- Job: the last limit on a robot's swing axis. It hangs from the turning table and strikes a fixed lug on the base if the control fails.
- Datum: the table's flat underside, and the swing axis.
- Seat in the table: a 32 mm bore, 16 mm deep, at 276 mm radius, with an M16 thread in its floor.
- Fixed lug: opposite the pin's middle position, reaching from 252 to 312 mm radius. Its top is 13 mm below the datum. Its sides are left as cast and taper: along the direction of travel it is 33 mm wide at the top, and 35.4 mm at 52 mm below the datum.
- The base's rim passes 58 mm below the datum and must not be touched.
- Contact must come between 170° and 172° of swing, either way.
- Load: the drive's peak torque of 9,800 N m, and the blow of the arm, which swings at up to 100°/s with 150 kg at 3.2 m.
- Dusty indoor hall; 30 a year.

The drive pushes with 9,800 / 0.276 = 35.5 kN. The lug is met between 13 mm and the pin's end, so I make the pin 54 mm long: 41 mm of overlap, and 4 mm clear of the rim.

A 56 mm diameter puts contact at 180° − asin((28 + 17.7) / 276) = 170.5°, inside the window. The lug widens downward, so it meets the pin near its end. The load acts about 52 mm below the table, which gives some 108 MPa at the pin's root. C45 bar carries that steady push without hardening.

Everything is round about one axis, so it is turned. A 32 mm spigot, 15 mm long, fills the seat and takes the shear; the broad shoulder round it takes the tipping. An M16 screw passes up the middle. Its head is sunk in a 26 mm counterbore, 17 mm deep, where the lug cannot strike it. The pin is painted, with its spigot, shoulder and counterbore masked: paint would keep the spigot out of its seat and let the screw work loose.

The pin alone does not stop a runaway arm. At 100°/s the 150 kg load alone brings ½ × 150 × 3.2² × 1.745² = 2.3 kJ, and the arm adds more. An M16 screw of class 12.9 breaks at about 190 kN, which the pin reaches when it is pushed with 190 × 28 / 52 = 102 kN. The screw stretches some 4 mm by then and takes under 1 kJ, so the pin is torn off. So I ask the controller's designer for a safety-rated monitor of swing angle and speed, apart from the control. It must cut the drive and drop the brake early enough for the arm to reach the lug at 2°/s at most. That leaves 1/2,500 of the energy, a few joules, which the pin and the arm take by springing. The swing that the monitor allows must also end short of 170°, by the angle that the arm covers between a fault at full torque and its stop. From 170° itself the lug is only 0.5° away, and the drive brings 9,800 × 0.0087 = 85 J to it, too soon for the monitor to act. The robot must not run without this monitor.

The part in CadQuery (millimetres):

```python
"""Stop pin. Z is the pin's own axis, 276 from the swing axis; z = 0 is the table's underside, and the pin hangs down from there."""

import cadquery as cq

slip = 0.04
stop_pin_d = 56

stop_pin_length, stop_pin_seat = 54, 37
stop_pin_profile = [(13, -stop_pin_length), (stop_pin_d / 2 - 2, -stop_pin_length), (stop_pin_d / 2, 2 - stop_pin_length), (stop_pin_d / 2, 0), (16 - slip / 2, 0), (16 - slip / 2, 14), (15, 15),
                    (8.75, 15), (8.75, -stop_pin_seat), (13, -stop_pin_seat)]

pin = cq.Workplane("XZ").polyline(stop_pin_profile).close().revolve(360, (0, 0), (0, 1))

result = pin
```
